Thin 0.5 mm panels on a refrigerated cabinet have to hold 3.5 mm tapping screws that are taken out for service. Something behind the panel must give them a thread.

- Three screws in a row, 110 apart. The panel has 3.8 mm clearance holes.
- Used in three places per cabinet, the same part in each: 60,000 a year.
- Screws are 9.5 long and pass up to 2 mm of other sheet first.
- Room behind the panel: 8 mm to each side of the screw line, 125 mm each way from the middle screw.
- When the cabinet is lifted, about 10 kg of base hangs on 14 screws, 7 N each.
- It must stay in place with no screw in it. The air is dry but can be dusty and warm.

A 3.5 mm tapping screw has a pitch of about 1.3 mm, so 0.5 mm sheet gives it less than half a turn. A 2 mm strip gives one and a half, ample for 7 N and for repeated service.

One strip with three holes replaces three loose nuts and sets their spacing. It is 240 × 14 mm, which stays inside the room in all three places, with corners rounded to 2 mm. The holes stand at the middle and 110 to each side. They are 2.9 mm, this screw's usual pilot in 2 mm steel. The 2.7 mm pilot for sheet of about 1 mm would be 0.2 mm too tight here: the screw's core is about 2.6 mm, so the screw would drive hard and could jam or shear.

It is a flat blank from galvanised DX51D coil, with no bend and no thread to cut. Being symmetrical, it can't be put in the wrong way round. The flat face takes glue, which holds it until the screws do.

The model, in OpenSCAD:

```openscad
// Nut strip.

$fn = 96;

nut_strip = [240, 14, 2];
nut_holes = [-110, 0, 110];
pilot = 2.9;  // for 3.5 tapping screws in 2 mm steel
corner_r = 2;
eps = 0.01;

difference() {
    linear_extrude(nut_strip[2])
        offset(r = corner_r)
            square([nut_strip[0] - 2 * corner_r, nut_strip[1] - 2 * corner_r], center = true);

    for (x = nut_holes)
        translate([x, 0, -eps])
            cylinder(d = pilot, h = nut_strip[2] + 2 * eps);
}
```
